This stem links a pipette's plunger rod to its thin piston and carries the parts that give the thumb two stops. Depths are below the rod's lower end, at rest at 10 µL.
- Rod: Ø3.5, pushes on the stem's top; travel 15.5 down, 0.5 up.
- Piston: steel, Ø1.01 × 32, lower end at depth 96; neck Ø0.8 from 66.5 to 68.
- Two loose stop collars, bore Ø3.66, each 11 tall. The lower rests at depth 29, 12.5 above a fixed floor; the upper, inverted, is held 3 above it. A spring between them pushes them apart with 9 N.
- Return spring: Ø5.3 outside, Ø4.3 inside, pushes up at depth 30.5 with 3.6 to 5.3 N.
- Bore round the return spring: Ø6.6 at depth 42.5, Ø5.6 at 92.5. Seal retainer: top at 87.2.
- Misuse: 45 N thumb push.
- Steam at 121 °C; 20,000 a year.

The stop positions set the delivered volume, so they belong on one stiff piece. A solid shoulder, with its upper face 29 mm below the top, carries the lower collar and gives the 12.5 mm stroke. A groove takes a clip 25 mm above that face: two collars of 11 mm and the 3 mm gap.

Glass-filled PPS keeps its length in steam, and injection moulding round the piston joins the two without glue. The stem grips the piston over 6 mm and fills its neck, so it cannot pull out.

The shoulder is 5.7 mm across: it covers the 5.3 mm return spring, yet enters the spring's bore at the end of the stroke. The stem is 3.5 mm, which slides in the collars and leaves 0.4 mm a side in the return spring. At 70 mm long it stops 1.7 mm short of the seal retainer.

In misuse, the clip presses on about 4.1 mm² of the groove's wall: 45 / 4.1 = 11 MPa.

CAD program (build123d, mm):

```python
"""Piston carrier.

Drawn upward from the stem's lower end: z = 0 is at depth 70, and the top, z = 70, is at depth 0.
Constants in _Z are heights over a level 10 mm below the rod's lower end.
"""

from build123d import *

PISTON_D, PISTON_L, PISTON_GRIP = 1.01, 32, 6
PISTON_NECK = (0.8, 28, 29.5)  # diameter, from, to: keys it in the carrier
PITCH, TURNS, BLOW_OUT = 1.25, 9, 3
OVER = 0.4  # turns past 1 and 10 µL before the screw stops: the room for calibration
STROKE = (TURNS + 1) * PITCH
HOLDER_Z = -117.5
FLOOR_AT = 86
FRAME_Z = 37.5
SCREW_L = 25
SCREW_Z = FRAME_Z - OVER * PITCH - SCREW_L
ROD_TAIL = 2
ROD_Z = SCREW_Z - ROD_TAIL
SMALL_CLIP = (2.3, 6)
CLIP_T = 0.6
CLIP_GROOVE = 0.7
CARRIER_L, STEM_D, SHOULDER_D, SHOULDER_T = 70, 3.5, 5.7, 1.5
CARRIER_Z = ROD_Z - CARRIER_L
COLLAR_Z = HOLDER_Z + FLOOR_AT + STROKE
COLLAR_H = 11
COLLAR_TOP = COLLAR_Z + 2 * COLLAR_H + BLOW_OUT  # a second collar, upside down, is the second stop
LOW = (Align.CENTER, Align.CENTER, Align.MIN)
HIGH = (Align.CENTER, Align.CENTER, Align.MAX)


def clip_groove(diameter, z, width=CLIP_GROOVE):
    with BuildSketch(Plane.XZ) as groove:
        with Locations((diameter / 2, z)):
            Rectangle(2, width, align=Align.MIN)
    return groove.sketch


def make_piston():
    with BuildPart() as part:
        Cylinder(PISTON_D / 2, PISTON_L, align=LOW)
        chamfer(edges().sort_by(Axis.Z)[0], 0.3, 0.1)
        with BuildSketch(Plane.XZ):
            with Locations((PISTON_NECK[0] / 2, PISTON_NECK[1])):
                Rectangle(1, PISTON_NECK[2] - PISTON_NECK[1], align=Align.MIN)
        revolve(axis=Axis.Z, mode=Mode.SUBTRACT)
    return part.part


piston = make_piston()
with BuildPart() as part:
    Cylinder(STEM_D / 2, CARRIER_L, align=LOW)
    chamfer(edges().filter_by(GeomType.CIRCLE), 0.3)
    with Locations((0, 0, COLLAR_Z - CARRIER_Z)):  # the stop collar lies on this shoulder, and the return spring under it
        Cylinder(SHOULDER_D / 2, SHOULDER_T, align=HIGH)
    revolve(clip_groove(SMALL_CLIP[0], COLLAR_TOP + CLIP_T - CLIP_GROOVE - CARRIER_Z), Axis.Z, mode=Mode.SUBTRACT)
    with Locations((0, 0, PISTON_GRIP - PISTON_L)):
        add(piston, mode=Mode.SUBTRACT)

result = part.part
```
